- Closes the open side of a motor controller's case, which is clamped to a drone's arm.
- Datum: the middle of the case's open side; x runs along the arm.
- Case: 170 × 64 mm outside, 14 mm corners, 2 mm walls. One end has a slot for leads, 28 mm wide, that is open toward the lid.
- M4 clamping screws pass at x = ±52, y = ±38.5, outside the case's walls, through ears on the case.
- On the arm's side, two saddles 8 mm thick and 88 mm wide stand at x = ±52. The screws squeeze the lid between them and the ears.
- Supply leads come out of the arm at the datum in a rubber sleeve of 26 mm.
- The screws' length allows a lid of up to 2 mm.
- Rotor wash, drizzle, dust. 400 a year.

The lid is a flat sheet, laser-cut from 6061-T6. The saddles carry the clamping force straight through it, so it needs no bending strength of its own and 1 mm is enough. At 2 mm each lid would weigh about 30 g more, a quarter of a kilogram on the craft.

Its outline follows the case, 170 × 64 mm with 14 mm corners, so no edge stands out into the wash. Four ears, 16 mm wide, reach out to the screws at x = ±52. They cover the full 8 mm of each saddle, so the sheet is squeezed flat there and cannot tip. Round fillets lead into them.

The four holes are 4.5 mm for the M4 screws. A 26 mm hole in the middle takes the rubber sleeve, which keeps the leads off the cut edge. The lid also closes the open side of the lead slot, which holds that slot's grommet in place.

The model, in build123d:

```python
"""Controller lid."""

from build123d import *

CLEAR = {3: 3.4, 4: 4.5, 5: 5.5, 6: 6.6, 8: 9}
ESC_L = 170
ESC_W = 64
ESC_LID = 1
ESC_BOLTS = [(x, y) for x in (-52, 52) for y in (-38.5, 38.5)]
ESC_FEED = 26


def hole(d, depth, *places):
    with Locations(*places):
        Cylinder(d / 2, depth, align=(Align.CENTER, Align.CENTER, Align.MAX), mode=Mode.SUBTRACT)


def controller_foot():
    with BuildSketch() as foot:
        RectangleRounded(ESC_L, ESC_W, 14)
        with Locations(*{(x, 0) for x, _ in ESC_BOLTS}):
            RectangleRounded(16, 2 * ESC_BOLTS[1][1] + 12, 5)
        fillet([v for v in foot.vertices() if abs(abs(v.Y) - ESC_W / 2) < 0.01 and abs(v.X) < ESC_L / 2 - 15], 5.5)
    return foot.sketch


with BuildPart() as part:
    extrude(controller_foot(), ESC_LID)
    hole(CLEAR[4], ESC_LID, *[Pos(x, y, ESC_LID) for x, y in ESC_BOLTS])
    hole(ESC_FEED, ESC_LID, Pos(0, 0, ESC_LID))

result = part.part
```
